- Cross wall inside a rock breaker's welded boom. It stops the box from folding where lugs and saddles stand on it.
- The clear inside is 306 mm between the side plates and 196 mm between top and bottom plates.
- 12 mm square backing bars run along all four inner corners past the middle three of the five places.
- Two lugs on the top plate, 90 to 115 mm either side of the middle, hold a cylinder that pushes with up to 370 kN along the boom, 196 mm above that plate. Two diaphragms 350 mm apart take the couple.
- The closed box must be able to vent from bay to bay.
- Five in each boom, 200 a year.

The couple sets the thickness. 370 kN × 196 mm over 350 mm is 207 kN, up on one diaphragm and down on the other. Each passes it to the side plates along two edges that are 139 mm long after the corners are cut. At 16 mm thick that is 47 MPa in shear.

All five are alike, so nobody can weld a thin one under the lugs.

The corners are cut off at 45°, 28 mm along each edge. A 12 mm bar needs 24 mm, and the play at the sides adds 1 mm, so it passes with at least 3.5 mm to spare, and the gap left over vents the bays. The cut also keeps this weld out of the box's corner seams.

It is laser-cut from S355 and welded to the side and bottom plates before the box is closed, except at the open end, where the last one goes in afterwards. The next one in also stands under the lugs, which pull it upward when the cylinder pushes. Its top edge must therefore be welded to the top plate, through the open end, before the last one shuts the way.

It is cut to 304 × 195 mm. At the full 306 × 196 mm it would have no play in a box of that size, and the welds draw the side plates in. The fillets bridge the gap of 1 mm at each side and at the top. The last one must therefore be welded along its top edge too, since the lugs press down on it when the cylinder pushes.

CAD program (FreeCAD, mm):

```python
"""Boom diaphragm."""

import FreeCAD as App
import Part
from FreeCAD import Vector

WIDE = 165
WEB = 12
BOOM_FLANGE = 16
INSET = 6
BOOM_TOP = 80
BOOM_BOTTOM = -160
BOOM_DECK, BOOM_KEEL = BOOM_TOP - INSET, BOOM_BOTTOM + INSET
PLAY = 1  # at each side and at the top, to go in between welded plates


height = BOOM_DECK - BOOM_KEEL - 2 * BOOM_FLANGE - PLAY
half = WIDE - WEB - PLAY
thick = BOOM_FLANGE
snipe = 28

corners = [(snipe, -half), (height - snipe, -half), (height, snipe - half), (height, half - snipe), (height - snipe, half), (snipe, half), (0, half - snipe), (0, snipe - half)]

outline = Part.makePolygon([Vector(x, y, 0) for x, y in corners + corners[:1]])
result = Part.Face(outline).extrude(Vector(0, 0, thick))
Part.show(result)
```
